A sweeping robot watches its right side with a slim depth camera, and this housing holds the camera on the outside of the side panel. Sizes in mm: x outward from the robot's middle, y rearward, z above the floor.

- Panel surface: flat, x 267 at z 360, leaning inward by 0.09 per mm of height; along the housing's lower rear edge it swells outward by about 1 mm. It has an opening behind the camera for the lead and for the camera's rear edge, which reaches 3 mm into it. The opening's corners are at (y 48, z 396), (105, 319), (150, 336) and (96, 396).
- Two 2.9 screws come from inside the panel at (y 112, z 388) and (168, 362), reaching x 274.
- The camera, 66 × 18 × 11 and 30 g, looks through the point (280, 82, 359), 38° forward of straight out and 21° down. Its long side falls 53° toward the rear. Three lenses lie within 44 mm.
- A smoked pane, 90 × 27, is bonded over the view from outside.
- Nothing may stand beyond x 300.
- 2,000 a year.

The camera's aim fixes one face: a flat, square to the line of sight, with the pane outside and the camera bonded behind it. Four more flats close the body round that face and keep it inside x 300. Their edges are rounded by 7 mm.

The top flat falls outward by only 9°, to leave room for the 90 × 27 pane with its 9 mm corners. At 32° the pane's upper outer corner would hang 6.6 mm over the rounded top edge, with nothing to bond to. At 9° the flat reaches 41.4 mm from the middle toward that corner and the pane 40.5 mm, so the pane lies wholly on the flat, with 0.9 mm to spare.

It is a shell of PC-ABS, 2.5 mm thick, injection moulded. The open back is cut to the panel's leaning surface, so it sits down without a gap. Two 6 mm bosses reach back to the panel, cored for the 2.9 screws, so no fastener shows.

The view opening is 56 × 13, larger than the 44 mm that the lenses span. I cut it straight outward, along the mould's opening direction, and not square to its slanted face. The two mould halves then form it by meeting each other, without a slide.

CAD program (CadQuery, mm):

```python
"""Pod right. Drawn as the left one, with x outward, and mirrored at the end: the finished part lies at negative x."""

from math import radians, tan
import cadquery as cq

X = cq.Vector(1, 0, 0)
LEDGE_Z = 416
SILL_X, SILL_Z, LEAN = 286, 150, 0.09  # the flank: half width, at this height, and its slope
POD_BOSSES = [(112, 388), (168, 362)]
POD_WINDOW = cq.Plane((280, 82, 359), xDir=(9, 71, -94), normal=cq.Vector(9, 71, -94).cross(cq.Vector(32, 70, -46)))


def flank(y, z):
    """A point of the flat, leaning side."""
    return SILL_X - LEAN * (z - SILL_Z), y, z


HOOD_CAGE = [
    (0, [flank(-260, 120), flank(-60, 120), flank(45, 120), flank(110, 120), (289, 160, 120), (291, 240, 120), (293, 320, 120), (291, 396, 120), (210, 402, 120), (70, 404, 120)]),
    (5, [flank(-260, 190), flank(-60, 190), flank(45, 195), flank(110, 220), (292, 160, 246), (298, 240, 282), (300, 320, 316), (292, 391, 332), (210, 397, 332), (70, 399, 332)]),
    (12, [flank(-260, 300), flank(-60, 300), flank(45, 300), flank(110, 304), flank(160, 322), flank(240, 354), (265, 305, 376), (258, 352, 382), (195, 364, 382), (70, 367, 382)]),
    (4, [*[flank(y, LEDGE_Z - 0.4) for y in (-260, -60, 45, 110, 160, 240)], (261, 300, LEDGE_Z - 0.4), (253, 345, LEDGE_Z - 0.4), (192, 358, LEDGE_Z - 0.4), (70, 361, LEDGE_Z - 0.4)]),
    (0, [*[(241, y, LEDGE_Z) for y in (-240, -60, 45, 110, 160, 240, 295)], (235, 330, LEDGE_Z), (188, 340, LEDGE_Z), (70, 343, LEDGE_Z)]),
]
# The second face, on top, falls only 9 degrees outward, so that the 90 x 27 pane lies wholly on the first.
POD_FACES = [(POD_WINDOW.origin, POD_WINDOW.zDir), ((263, 100, 411), (0.15, 0, 0.99)), ((296, 100, 360), (0.96, 0.2, 0.2)), ((272, 107, 307), (0.6, 0.22, -0.77)), ((265, 188, 380), (0.5, 0.82, 0.24))]


def both(half):
    """Corners on +x, and their mirror images."""
    return [*half, *[(-c[0], *c[1:]) for c in reversed(half)]]


def posts(x, places, d, length, draft=0.75):
    """Drafted bosses or core pins that stand on the plane at x: d across there, wider along it (narrower if the draft is negative)."""
    far = d / 2 + length * tan(radians(draft))
    return [cq.Solid.makeCone(d / 2, far, length, cq.Vector(x, y, z), X) for y, z in places]


def pilots(x, places, d, room):
    """Cored holes for thread-forming screws, down to the wall that bounds the room."""
    return [room.intersect(pin) for pin in posts(x, places, d + 0.1, 50, -0.6)]


def inset(rings, depth):
    """A cage moved inward, square to its faces; its end rings stay level."""
    moved = []
    for i, ring in enumerate(rings):
        moved.append([])
        for j, p in enumerate(ring):
            ups = [rings[k + 1][j] - rings[k][j] for k in (i - 1, i) if 0 <= k < len(rings) - 1]
            normals = [t.cross(u).normalized() for t in (p - ring[j - 1], ring[(j + 1) % len(ring)] - p) for u in ups]
            mean = sum(normals, cq.Vector()) * (1 / len(normals))
            q = p - mean * (depth / mean.dot(mean))
            moved[-1].append(q if len(ups) == 2 else cq.Vector(q.x, q.y, p.z - depth))
    return moved


def span(ring, j):
    """The control points of the curve that rounds corner j of a ring."""
    return [(ring[j - 1] + ring[j]) * 0.5, ring[j], (ring[j] + ring[j + 1]) * 0.5]


def quadratic(a, b, c, t):
    return a * (1 - t) ** 2 + b * (2 * t * (1 - t)) + c * t**2


def blend_patch(start, ring, end):
    """The curved patch over three rows of control points."""
    sides = [list(column) for column in zip(start, ring, end)]
    edges = [cq.Edge.makeBezier(points) for points in (start, sides[2], end, sides[0])]
    steps = [i / 6 for i in range(1, 6)]
    inner = [quadratic(*[quadratic(*row, u) for row in (start, ring, end)], v) for u in steps for v in steps]
    return cq.Face.makeNSidedSurface(edges, inner)


def hood_side(depth=0):
    """The side of the hood behind the pod, less depth: the upper flank, and the blend below it."""
    rings = inset([[cq.Vector(*p) for p in both(half)] for _, half in HOOD_CAGE], depth)
    below, ring, above = rings[1:4]

    def toward(points, others, blend):
        return [p + (q - p).normalized() * blend for p, q in zip(points, others)]

    start = toward(ring, below, HOOD_CAGE[2][0])
    end = toward(ring, above, HOOD_CAGE[2][0])
    top = toward(above, ring, HOOD_CAGE[3][0])

    patches = [cq.Face.makeRuledSurface(cq.Edge.makeBezier(span(end, j)), cq.Edge.makeBezier(span(top, j))) for j in (2, 3, 4)]
    patches += [blend_patch(span(start, j), span(ring, j), span(end, j)) for j in (3, 4)]
    return cq.Shell.makeShell(patches)


def blister(depth=0):
    """The faceted body of a side pod."""
    x0 = 257 - depth
    body = cq.Workplane("XY", origin=(x0, -50, 250)).box(320 - x0, 350, 220, centered=False)
    for point, normal in POD_FACES:
        outside = cq.Workplane(cq.Plane(point, normal=normal)).workplane(offset=-depth).rect(1500, 1500).extrude(800)
        body = body.cut(outside)
    return body.edges().filter(lambda e: e.Center().x > 258).fillet(7 - depth)


SMALL_PILOT = 2.3
SMALL_BOSS = 6
POD_SEAT_X = 258


def make_pod_left():
    pod = blister().cut(blister(2.5))
    for boss in posts(POD_SEAT_X, POD_BOSSES, SMALL_BOSS, 50):
        pod = pod.union(blister(1.25).intersect(boss))

    # Only what lies outside the hood remains.
    pod = cq.Workplane(obj=pod.val().split(hood_side(-0.02))).solids(">X")

    for pilot in pilots(POD_SEAT_X + 5, POD_BOSSES, SMALL_PILOT, blister(2)):
        pod = pod.cut(pilot)

    middle = cq.Workplane(POD_WINDOW).workplane(offset=-1.25).plane
    pane = cq.Sketch().rect(56, 13).vertices().fillet(4).reset().faces().val().moved(middle.location)
    for reach in (4, -4):
        pod = pod.cut(cq.Workplane(obj=cq.Solid.extrudeLinear(pane, X * reach)))
    return pod


result = make_pod_left().mirror("YZ")
```
